A prosthetic thumb is set by hand about two crossed axes. This part joins them: it swings in the palm and carries the thumb's cup.

Datum: where the axes cross; x is the swing axis, toward the fingers, y the spread axis.

- Palm: wall face at x −18.5, bore 11.3 mm with its floor, the shoulder's seat, at x −21.9, O-ring 11 x 1.5. A stop slot 3 mm wide and 2.2 mm deep at radius 9.6 allows 90° to a key 24° long between the centres of its round ends. Dimples at radius 12.5. At swing 0 the key lies from 77 to 101° and its dimple at 60°, counted from +z toward −y.
- Cup: a ball of 15 mm radius about the datum, with a disc 24.6 mm in diameter from y 9.6 to 12.2, a flat at y 13 and a hub 8 mm in diameter and 3 mm long. It enters from 3.6 mm aside (−y). O-ring 21 x 1.5; stop key 2.4 mm wide, 2.2 mm high, at radius 8.2, also 24° long between the centres of its ends; dimples at the same radius; travel −25 to 20°. At spread 0 the key lies from −20 to 4° and its dimple at 135°, counted from +z toward +x.
- Each axis: a shoulder screw of 4 mm with 8 mm washer and disc springs pressing 103 N, its shoulder seat 3 mm under the washer; and a ball plunger 5 x 6 mm with a 6 mm collar.
- Both axes hold 0.5 N m.
- 20 a year.

The cup fills the space round the crossing point, so the yoke has to pass behind and beside it: a plate on the palm's wall and one arm along the flat.

The plate is 6.5 mm thick and hollowed by a ball of 15.5 mm radius. The same hollow is cut again 3.6 mm aside, because the cup comes in from there. The arm is 15 mm wide and 3.7 mm thick, and ends in a disc of 24.6 mm that covers the cup's O-ring.

Printed on its side in ABS, it has layers that run through plate and arm alike. Pivots and plunger seats are then drilled.

A hub 11 mm in diameter and 3.5 mm long runs in the palm. Under each washer 2.8 mm of plastic remains, 0.2 mm less than the grip, so the springs press on the O-ring and never on a hub's end. A 24° key on the plate and a slot in the disc end the two travels.

The model, in CadQuery:

```python
"""Thumb yoke. Swings in the ball of the thumb, and reaches round behind the cup; origin in the gimbal's centre."""

import math
import cadquery as cq

GAP = 0.3  # between printed faces that move
SHELL_EDGE = 0.6
LEAD_IN = 0.3
BOWL_R = 15
BOWL_FLAT = 13
BOWL_DISC = (24.6, 3.4)
WINDOW_REAR = -18.5
SPREAD_STOPS = (-25, 0, 20)
YOKE_HUB, YOKE_HUB_DEPTH, YOKE_ARM, YOKE_HALF = 11, 3.5, 3.7, 7.5
CUP_HUB, HUB_END = (8, 3), 0.2  # the cup's hub runs in the yoke, as the yoke's does in the palm; room at their ends
CUP_WAY = 3.6  # the cup comes in so far beside its place, so that its hub passes the ball
SWING_BALL, SWING_AT, SWING_KEY, SWING_KEY_AT = 12.5, 60, 9.6, 77  # radius and angle from the top, of the ball and of the stop key
SPREAD_RADIUS, SPREAD_BALL_AT, SPREAD_KEY_AT = 8.2, 135, -20
KEY_WIDTH, KEY, KEY_ARC = 2.4, 2.2, 24  # the stop keys
PLUNGER_D = 5
PLUNGER = 6
PLUNGER_SEAT, PLUNGER_COLLAR = PLUNGER_D + 0.1, (6, 0.8)  # the collar sets the plunger's depth
SHOULDER_D = 4
SHOULDER = 5
WASHER = (8, 4.3, 0.5)
DISCS = 4
DISC_FITTED = 0.375
PIVOT_GRIP = SHOULDER - DISCS * DISC_FITTED - WASHER[2]  # from the shoulder's seat to the washer


def bore(d, z0, z1):
    return cq.Solid.makeCylinder(d / 2, z1 - z0, cq.Vector(0, 0, z0))


def arc_slot(d, radius, start, end, z0, z1):
    """The way of a peg round the z axis, from one angle to another."""

    def at(r, angle, along=0):
        a = math.radians(angle)
        return (r * math.cos(a) - along * math.sin(a), r * math.sin(a) + along * math.cos(a))

    inner, outer, middle = radius - d / 2, radius + d / 2, (start + end) / 2
    return (
        cq.Workplane("XY", origin=(0, 0, z0))
        .moveTo(*at(outer, start))
        .threePointArc(at(outer, middle), at(outer, end))
        .threePointArc(at(radius, end, d / 2), at(inner, end))
        .threePointArc(at(inner, middle), at(inner, start))
        .threePointArc(at(radius, start, -d / 2), at(outer, start))
        .close()
        .extrude(z1 - z0)
        .val()
    )


def about_x(angle):
    return cq.Location(cq.Vector(0, 0, 0), cq.Vector(1, 0, 0), angle)


def about_y(angle):
    return cq.Location(cq.Vector(0, 0, 0), cq.Vector(0, 1, 0), angle)


def pos(x, y, z):
    return cq.Location(cq.Vector(x, y, z))


ALONG_X, ALONG_Y = about_y(90), about_x(-90)  # turn a piece's z that way
YOKE_FACE = WINDOW_REAR + GAP
SWING_SCREW = pos(YOKE_FACE - YOKE_HUB_DEPTH - HUB_END, 0, 0) * ALONG_X  # in the gimbal's frame, at the shoulder's seat
SPREAD_FACE = pos(0, BOWL_FLAT, 0) * ALONG_Y
SPREAD_SCREW = SPREAD_FACE * pos(0, 0, CUP_HUB[1])
SWING_PLUNGER = about_x(SWING_AT) * pos(YOKE_FACE, 0, SWING_BALL) * ALONG_X
SPREAD_PLUNGER = about_y(SPREAD_BALL_AT) * pos(0, BOWL_FLAT + GAP, SPREAD_RADIUS) * ALONG_Y
SWING_KEYWAY = about_x(SWING_KEY_AT + 180) * ALONG_X
SPREAD_KEYWAY = about_y(SPREAD_KEY_AT - 90) * SPREAD_FACE


def keyway(radius, start, end, z0, z1):
    """The way of a stop key that turns from one angle to another: it runs free at its flanks, and meets the ends."""
    short = math.degrees((GAP - 0.06) / radius)
    return arc_slot(KEY_WIDTH + 2 * GAP, radius, start + short, end + KEY_ARC - short, z0, z1)


arm = BOWL_FLAT + GAP
thickness = 6.5
corners = (  # y, z, radius
    (-11, -8.3, 3),
    (-3, -11, 4),
    (arm + YOKE_ARM, -YOKE_HALF, 0),
    (arm + YOKE_ARM, YOKE_HALF, 0),
    (-2, 6.4, 0),
    (-11, 6, 1),
)
yoke = (
    cq.Workplane("YZ", origin=(YOKE_FACE, 0, 0))
    .polyline([(y, z) for y, z, _ in corners])
    .close()
    .extrude(thickness)
)
for y, z, radius in corners:
    if radius:
        corner = cq.selectors.NearestToPointSelector((YOKE_FACE + thickness / 2, y, z))
        yoke = yoke.edges(corner).fillet(radius)
yoke = yoke.faces(">X").edges("not >Y").fillet(SHELL_EDGE)
yoke = yoke.union(bore(PLUNGER_COLLAR[0] + 2.4, 0, 2.5).moved(SWING_PLUNGER))

# room for the bowl, in its place and on its way in
for y in (0, -CUP_WAY):
    yoke = yoke.cut(cq.Workplane("XY").sphere(BOWL_R + 0.5).translate((0, y, 0)))
yoke = yoke.cut(bore(BOWL_DISC[0] + 1, -BOWL_DISC[1] - CUP_WAY, GAP).moved(SPREAD_FACE))

# the arm behind the cup, and the hubs
yoke = (
    yoke.union(
        cq.Workplane("XY")
        .box(-YOKE_FACE, YOKE_ARM, 2 * YOKE_HALF, centered=(False, False, True))
        .translate((YOKE_FACE, arm, 0))
    )
    .union(bore(BOWL_DISC[0], GAP, GAP + YOKE_ARM).moved(SPREAD_FACE))
    .union(bore(YOKE_HUB, 0, PIVOT_GRIP).moved(SPREAD_SCREW))
)
hub = (
    cq.Workplane("YZ", origin=(YOKE_FACE - YOKE_HUB_DEPTH, 0, 0))
    .circle(YOKE_HUB / 2)
    .extrude(YOKE_HUB_DEPTH + 1)
    .faces("<X")
    .chamfer(LEAD_IN)
)
yoke = yoke.union(hub)

# the cup's hub runs here; its bore has a lead-in
cup_bore = CUP_HUB[0] + GAP
lead_in = cq.Solid.makeCone(
    cup_bore / 2,
    cup_bore / 2 + LEAD_IN + 0.1,
    LEAD_IN + 0.1,
    cq.Vector(0, arm + LEAD_IN, 0),
    cq.Vector(0, -1, 0),
)
yoke = yoke.cut(bore(cup_bore, -CUP_HUB[1], HUB_END).moved(SPREAD_SCREW)).cut(lead_in)

yoke = yoke.union(arc_slot(KEY_WIDTH, SWING_KEY, 0, KEY_ARC, YOKE_FACE - KEY, YOKE_FACE + 1).moved(SWING_KEYWAY))
for screw in (SWING_SCREW, SPREAD_SCREW):
    yoke = yoke.cut(bore(SHOULDER_D + 0.1, -1, 8).moved(screw))
yoke = yoke.cut(bore(WASHER[0] + 0.3, PIVOT_GRIP, 12).moved(SWING_SCREW))
for plunger in (SWING_PLUNGER, SPREAD_PLUNGER):
    yoke = yoke.cut(bore(PLUNGER_SEAT, 0, PLUNGER + 1).moved(plunger))
    yoke = yoke.cut(bore(PLUNGER_COLLAR[0] + 0.1, -1, PLUNGER_COLLAR[1]).moved(plunger))
yoke = yoke.cut(keyway(SPREAD_RADIUS, SPREAD_STOPS[0], SPREAD_STOPS[-1], 0, KEY + GAP).moved(SPREAD_KEYWAY))

result = yoke
```
